When paper jams a printer's cutter, the user takes off a cover and turns the motor's shaft by thumb, up to 12.5 turns and against as much as 17 mN·m. This wheel is what the thumb turns. It sits on the end of a 2 mm steel shaft that has a flat 0.5 mm from its axis over the last 5 mm. Round it is a bay open to the top and front: at least 4 mm free on each side of that 5 mm length, a rear edge 12.5 mm from the axis, and a surrounding plate whose top lies 11 mm above the axis. The closed cover passes about 16 mm above the axis. In normal use the wheel spins with the motor at up to 9,000 rev/min, indoors. We need 50,000 a year.

Thumb strokes are short, so the rim should be as large as the bay allows. At 24 mm across it clears the rear edge by 0.5 mm and stands 1 mm above the plate, where a thumb finds it. The worst torque then needs only 17 / 12 = 1.4 N at the rim, and each turn moves 75 mm of it past the thumb. Twenty shallow notches give grip.

The wheel spins with the motor, so I keep it round, light and evenly notched. It is moulded in acetal, 5 mm wide to match the flat, and hollowed from one side to a 2 mm web between a 2.6 mm rim and a 6 mm hub. Sections stay thin enough to cool evenly, and everything draws one way.

The bore is D-shaped, with its round 0.05 mm under the shaft's size and its flat 0.5 mm from the axis. The flat carries the torque, and the press on the round keeps the wheel on without a screw or clip. A moulded bore this small varies by about 0.025 mm either way, so with a round only 0.02 mm under size some wheels would come out 0.005 mm loose and could work off the shaft. At 1.95 mm the press is 0.025 mm at the least. At the most it is 0.075 mm, which stretches the bore by just under 4%; acetal yields at about 8%.

The model, in CadQuery:

```python
"""Jam wheel."""

import math

import cadquery as cq

MOTOR_SHAFT = 2
MOTOR_FLAT = 0.5
JAM_D = 24
JAM_W = 5

notches = cq.Workplane("XY").polarArray(JAM_D / 2, 0, 360, 20).circle(0.8).extrude(JAM_W)

pocket = (
    cq.Workplane("XY")
    .workplane(offset=2)
    .circle(JAM_D / 2 - 2.6)
    .circle(3)
    .extrude(JAM_W)
)

shaft_r = (MOTOR_SHAFT - 0.05) / 2  # a press, even in the widest moulded bore
flat_y = math.sqrt(shaft_r**2 - MOTOR_FLAT**2)
shaft = (
    cq.Workplane("XY")
    .moveTo(MOTOR_FLAT, flat_y)
    .threePointArc((-shaft_r, 0), (MOTOR_FLAT, -flat_y))
    .close()
    .extrude(JAM_W)
)

wheel = (
    cq.Workplane("XY")
    .circle(JAM_D / 2)
    .extrude(JAM_W)
    .cut(notches)
    .cut(pocket)
    .cut(shaft)
)

result = wheel
```
